When a carrier's deck is tipped upright, the load stands on this piece at the deck's end. With the deck flat, it is the end stop.

- Deck end: 704 mm wide and 62 mm deep, with five M10 screws 160 mm apart about the centre, 32 mm below the deck's surface.
- The deck end's lower edge leaves room for a fold: the end skirt stops 53 mm below the surface, the side skirts' corners are rounded to 9 mm, and the end tube behind stands 2 mm back with 4 mm corners.
- It must reach at least 150 mm above the deck's surface.
- Load: 9,810 N square to it, centred 92.5 mm above the surface and spread across the width.
- With the deck upright, the floor is 24 mm beyond the deck's end face. Screw heads of 5.5 mm must fit in that too.
- Crews walk past it, so no sharp corners.
- It must be replaceable. 200 a year.

The load bends the piece away from the deck, and the worst section is the screw row, 124.5 mm from the load. The moment is 1,221 N m. Less five 11 mm holes, 649 mm of width remains. In 8 mm S355 that gives 176 MPa, half the yield. At 5 mm it would be 450 MPa and stay bent.

With the screw heads, 13.5 mm of the 24 mm is used, so the upright deck clears the floor by 10.5 mm.

The plate is laser-cut and folded once with a 12 mm inside radius. It rises 185 mm above the deck. The lower edge turns in and reaches 37 mm under the deck with a 3 mm gap. The fold clears the end tube's rounded corner by 0.2 mm. The lip stiffens the edge. The top corners are rounded to 36 mm. The lip's two free corners lie at the deck's sides where crews pass, and left square they would miss the brief. They are rounded to 12 mm, which leaves 13 mm of the lip's 25 mm flat before the fold.

CAD program (OpenSCAD, mm):

```openscad
// Toe plate. The origin is on the deck's pivot axis: the deck's end face is at X = 188 and its surface at Z = 132.

$fn = 96;
eps = 0.01;

DECK_U = [-1149, 188];
DECK_Y = 352;
DECK_V = [70, 132];
END_HOLES_Y = [-320, -160, 0, 160, 320];
END_HOLE_V = 100;
END_HOLE_D = 11;
TOE_T = 8;
TOE_R = 12;
TOE_TOP = 317;
TOE_LIP_U = 151;
TOE_GAP = 3;
TOE_CORNER = 36;
TOE_LIP_CORNER = 12;

back = DECK_U[1] + TOE_T;
low = DECK_V[0] - TOE_GAP - TOE_T;

function polar(r, degrees, centre = [0, 0]) = centre + r * [cos(degrees), sin(degrees)];

function arc(r, from, to, centre, steps = $fn / 4) =
    [for (i = [0:steps]) polar(r, from + (to - from) * i / steps, centre)];

// Section of the folded sheet: TOE_R is the inside radius.
module bent() {
    centre = [back - TOE_T - TOE_R, low + TOE_T + TOE_R];
    polygon(concat(
        [[TOE_LIP_U, low]],
        arc(TOE_R + TOE_T, -90, 0, centre),
        [[back, TOE_TOP], [back - TOE_T, TOE_TOP]],
        arc(TOE_R, 0, -90, centre),
        [[TOE_LIP_U, low + TOE_T]]
    ));
}

// Waste outside a rounded corner; the sharp corner is at the origin, the metal towards -X and -Y.
module corner_waste(r) {
    translate([-r, -r])
        difference() {
            square(r + eps);
            circle(r);
        }
}

difference() {
    rotate([90, 0, 0])
        linear_extrude(2 * DECK_Y, center = true)
            bent();

    for (side = [0, 1])
        mirror([0, side, 0]) {
            translate([back - TOE_T - eps, DECK_Y, TOE_TOP])
                rotate([90, 0, 90])
                    linear_extrude(TOE_T + 2 * eps)
                        corner_waste(TOE_CORNER);

            // the lip's free corners, where crews pass
            translate([TOE_LIP_U, DECK_Y, low - eps])
                rotate([0, 0, 90])
                    linear_extrude(TOE_T + 2 * eps)
                        corner_waste(TOE_LIP_CORNER);
        }

    for (y = END_HOLES_Y)
        translate([back - TOE_T - eps, y, END_HOLE_V])
            rotate([0, 90, 0])
                cylinder(d = END_HOLE_D, h = TOE_T + 2 * eps);
}
```
